This door closes one chamber of a desiccator cabinet. Measure from the chamber's centreline, mid-height and front rim.

- It carries a sponge frame, 5 × 5 mm in section and 221.5 × 172 mm outside, and squeezes it 1.6 mm on the rim of a 214.6 × 165.1 mm mouth. The sponge pushes back with 0.04 N/mm, 31 N in all.
- Hinge: 4 mm snap-in pins on an upright axis 114.2 mm right, in the rim's plane, between faces 87 mm up and 86.5 mm down.
- Handle: turns on the same pins, 107 mm left and 25 mm forward, between arms whose inner faces are 45.7 mm up and down. Its hooks sweep the zone from 46 to 49 mm.
- The door stops the handle shut and at 45 degrees, and holds it out there by cams 29.5 mm up and down, whose noses run 20 mm from its axis.
- Walls stand 111.5 mm left and 87 mm up.
- The user looks through it. Yearly need: 9,000.

Flatness decides this part. Under 0.04 N/mm a plain 2.8 mm plate would bow about 3.5 mm along its top edge, more than the squeeze. Two border ribs, 2.2 mm thick and 11.8 mm high, cut that to about 0.3 mm. They are lower under the handle and open where the hooks sweep; braces on the back bridge those gaps.

Clear polycarbonate, injection moulded and gated on the latch edge, keeps the window clean. A 3 mm lip on the back locates the sponge and stops short of the rim.

Each pin sits in a pair of ears spanning 13 mm, bored 4.1 mm. The lower hinge ear carries the door's weight. The shut handle rests on the outer latch ears, and posts stop it when open.

Two leaves, 1.7 mm thick and 17.5 mm long, stand 18.5 mm from the handle's axis. The cams bend them 1.25 mm in passing, about 1.1% strain, and leave them slack when shut.

The part in FreeCAD (millimetres):

```python
"""Door. x = 0 on the chamber's centreline, z = 0 at mid-height; y runs back from 0 at 19 mm in front of the rim."""

import math

import FreeCAD as App
import Part
from FreeCAD import Vector

DRAFT = 0.5
MOUTH_Y = 19
HINGE_X = 114.2
HINGE_Y = MOUTH_Y
HINGE = (HINGE_X, HINGE_Y)
NOTCH_TO = 52
DOOR_W, DOOR_H, DOOR_T, DOOR_R = 221.5, 172, 2.8, 3  # laps the mouth by 3.4 all round
GASKET_W = 5
GASKET_T = 5
SQUEEZE = 1.6
DOOR_BACK = MOUTH_Y - GASKET_T + SQUEEZE
DOOR_FACE = DOOR_BACK - DOOR_T
SEAL_W, SEAL_H, SEAL_R = DOOR_W - 2 * GASKET_W, DOOR_H - 2 * GASKET_W, 4  # the gasket's opening
LIP_DEPTH, LIP_PLAY = 3, 0.6  # the lip locates the gasket and stays out of the chamber
BRACE_Z, BRACE_L, BRACE_T, BRACE_DEPTH = 54, 40, 2, 8
FRAME_W, FRAME_H, FRAME_Y, FRAME_R, BORDER_T, RELIEF_Y = 204, 160, 1, 6, 2.2, 5
EAR_R, EAR_SPAN, EAR_REACH, KNUCKLE_T, EAR_T, CLIP_T = 3.4, 13, 28, 4.5, 3, 2  # each pin sits in a pair of ears
POST_T, THRUST = 3.5, 0.5
HOLDER_X, HOLDER_Z, HOLDER_W, HOLDER_H, HOLDER_T, HOLDER_D = 68, 72, 14, 7, 1.5, 3
MARK_D, MARK_PITCH, MARK_DEPTH = 7, 46, 0.2
PIVOT_X, PIVOT_Y = -107, -6
PADDLE_H = 98
KNUCKLE_R = 6.5
PADDLE_T = 2.5
PADDLE_RIM = 3
CROSS_Z = 29.5
LATCH_EAR_Z = PADDLE_H / 2 - PADDLE_RIM - 0.5
LATCH_OPEN = 45
HEEL = (-1, 18)
LEAF_X = 18.5
LEAF_T = 1.7
LEAF_W = 20
LEAF_L = 17.5
SEAT_D = 4.1
PIVOTS = (HINGE, (PIVOT_X, PIVOT_Y))  # axes of hinge and latch
FRONT = Vector(0, -1, 0)


def span(x0, x1, z0, z1, y, end, draft=DRAFT):
    """A block between its edges at y, which narrows towards end."""
    inset = abs(end - y) * math.tan(math.radians(draft))
    x0, x1 = sorted((x0, x1))
    z0, z1 = sorted((z0, z1))
    wide = (x0, x1, z0, z1)
    narrow = (x0 + inset, x1 - inset, z0 + inset, z1 - inset)
    first, last = (wide, narrow) if end > y else (narrow, wide)
    return Part.makeWedge(
        first[0], min(y, end), first[2], last[2], last[0],
        first[1], max(y, end), first[3], last[3], last[1],
    )


def rounded(width, height, radius, y, end, draft=DRAFT):
    """A block with round corners, which narrows from y towards end."""
    inset = abs(end - y) * math.tan(math.radians(draft))
    faces = []
    slants = []  # lines where the corners meet the flat sides
    for angle, x, z in ((0, 1, 1), (90, -1, 1), (180, -1, -1), (270, 1, -1)):
        centre = Vector(x * (width / 2 - radius), 0, z * (height / 2 - radius))
        for a in (math.radians(angle), math.radians(angle + 90)):
            out = Vector(math.cos(a), 0, math.sin(a))
            slants.append((
                centre + out * radius + Vector(0, y, 0),
                centre + out * (radius - inset) + Vector(0, end, 0),
            ))
        faces.append(Part.makeLine(*slants[-2]).revolve(centre, FRONT, 90))
    for i in (1, 3, 5, 7):
        a, b = slants[i]
        c, d = slants[(i + 1) % 8]
        faces.append(Part.Face(Part.makePolygon([a, b, d, c, a])))
    for depth in (y, end):
        rim = [e for f in faces for e in f.Edges if all(abs(v.Y - depth) < 1e-5 for v in e.Vertexes)]
        faces.append(Part.Face(Part.Wire(Part.sortEdges(rim)[0])))
    return Part.makeSolid(Part.makeShell(faces))


def polar(radius, angle, centre=(0, 0)):
    """A point in plan, by its distance and direction from a centre."""
    a = math.radians(angle)
    return (centre[0] + radius * math.cos(a), centre[1] + radius * math.sin(a))


def prism(centre, angles, corners):
    """An upright prism, bounded in plan by an arc round an ear and the corners that follow it."""
    arc = [Vector(*polar(EAR_R, angle, centre)) for angle in angles]
    sides = Part.makePolygon([arc[2]] + [Vector(*corner) for corner in corners] + [arc[0]])
    outline = Part.Wire([Part.Arc(*arc).toShape()] + sides.Edges)
    return Part.Face(outline).extrude(Vector(0, 0, DOOR_H))


edge = DOOR_W / 2
opened = math.radians(LATCH_OPEN)
stop_x = PIVOT_X + HEEL[0] * math.cos(opened) + HEEL[1] * math.sin(opened)
rest_x, rest_y = PIVOT_X + EAR_REACH, PIVOT_Y - KNUCKLE_R + PADDLE_T

# Ears of hinge and latch: the outer one bears the pin's load, the inner one takes its barbs. The outer hinge ear keeps
# the door's edge off the lower hinge face, and the shut paddle (the handle) rests on the outer latch ear
ears = [
    span(PIVOT_X - EAR_R - 0.2, rest_x, LATCH_EAR_Z - EAR_T, LATCH_EAR_Z, DOOR_FACE, rest_y),
    span(PIVOT_X - EAR_R - 0.2, PIVOT_X + 2 * EAR_R, LATCH_EAR_Z - EAR_SPAN, LATCH_EAR_Z - EAR_SPAN + CLIP_T,
         DOOR_FACE, rest_y),
]
hinge_top = DOOR_H / 2 + THRUST
for y in (RELIEF_Y, 2 * HINGE_Y - RELIEF_Y):
    for start, end in ((0, KNUCKLE_T), (EAR_SPAN - CLIP_T, EAR_SPAN)):
        ears.append(span(edge - 2, HINGE_X + 2 * EAR_R, hinge_top - end, hinge_top - start, HINGE_Y, y))
plan = Part.makeCompound([
    prism(HINGE, (-30, 75, 180),
          [(edge - 0.1, DOOR_BACK), (edge - DOOR_R, DOOR_BACK), (edge - 1, RELIEF_Y)]),
    prism((PIVOT_X, PIVOT_Y), (180, 225, 270),
          [(rest_x - EAR_R, rest_y), (rest_x, rest_y), (rest_x, DOOR_FACE), (-edge, DOOR_FACE), (-edge, PIVOT_Y)]),
])
half = ears[0].multiFuse(ears[1:]).common(plan)

# stop for the heel of the open paddle
post = span(stop_x, stop_x + POST_T, LATCH_EAR_Z - EAR_T / 2, NOTCH_TO, DOOR_FACE, RELIEF_Y)
# leaf of the detent
leaf = span(PIVOT_X + LEAF_X, PIVOT_X + LEAF_X + LEAF_T, CROSS_Z - LEAF_W / 2, CROSS_Z + LEAF_W / 2,
            DOOR_FACE, DOOR_FACE - LEAF_L)
tip = [e for e in leaf.Edges if e.BoundBox.YMax < DOOR_FACE - LEAF_L + 0.1 and e.Length > LEAF_T]
leaf = leaf.makeFillet(LEAF_T / 3, tip)
# Brace on the lip, which bridges the gap for the hook; it clears the side of the mouth by nearly 2 mm
brace_x = (LIP_PLAY + BORDER_T - SEAL_W) / 2
brace = span(brace_x - BRACE_T / 2, brace_x + BRACE_T / 2, BRACE_Z - BRACE_L / 2, BRACE_Z + BRACE_L / 2,
             DOOR_BACK + LIP_DEPTH, DOOR_BACK + LIP_DEPTH + BRACE_DEPTH)
half = half.multiFuse([post, leaf, brace])

door = rounded(DOOR_W, DOOR_H, DOOR_R, DOOR_BACK, DOOR_FACE, draft=0)
# Stepped border, which keeps the door flat on the gasket: an edge and a frame on the face, a low lip at the back
for width, height, radius, y, end in (
        (DOOR_W, DOOR_H, DOOR_R, DOOR_FACE, FRAME_Y), (FRAME_W, FRAME_H, FRAME_R, DOOR_FACE, FRAME_Y),
        (SEAL_W - LIP_PLAY, SEAL_H - LIP_PLAY, SEAL_R, DOOR_BACK, DOOR_BACK + LIP_DEPTH)):
    door = door.fuse(rounded(width, height, radius, y, end))
    door = door.cut(rounded(width - 2 * BORDER_T, height - 2 * BORDER_T, radius - BORDER_T, end, y))
# The border is lower under the paddle, and open where the hooks swing
door = door.cut(span(-DOOR_W, rest_x, -NOTCH_TO - 1, NOTCH_TO + 1, FRAME_Y, RELIEF_Y, draft=1))
for side in (1, -1):
    door = door.cut(
        span(-DOOR_W, rest_x, side * (LATCH_EAR_Z - EAR_T / 2), side * NOTCH_TO, RELIEF_Y, DOOR_FACE, draft=1)
    )
door = door.multiFuse([half, half.mirror(Vector(0, 0, 0), Vector(0, 0, 1))]).removeSplitter()
roots = [e for e in door.Edges if abs(e.Length - LEAF_W) < 0.01 and e.BoundBox.ZLength > LEAF_W - 0.01]
door = door.makeFillet(LEAF_T / 2, roots)  # roots of the leaves
for x, y in PIVOTS:
    door = door.cut(Part.makeCylinder(SEAT_D / 2, 2 * DOOR_H, Vector(x, y, -DOOR_H)))

holder_y = DOOR_BACK + HOLDER_D
holder = [
    Part.makeBox(HOLDER_T, HOLDER_D, HOLDER_H,
                 Vector(HOLDER_X + i * HOLDER_W / 2 - HOLDER_T / 2, DOOR_BACK, HOLDER_Z - HOLDER_H / 2))
    for i in (-1, 0, 1)
]
holder.append(
    Part.makeCylinder(HOLDER_H / 3, HOLDER_D, Vector(HOLDER_X, holder_y, HOLDER_Z - HOLDER_H / 3), FRONT)
)
door = door.multiFuse(holder)
for i in range(-2, 3):
    door = door.cut(Part.makeCylinder(MARK_D / 2, MARK_DEPTH, Vector(i * MARK_PITCH, DOOR_BACK, HOLDER_Z), FRONT))

result = door.removeSplitter()
Part.show(result)
```
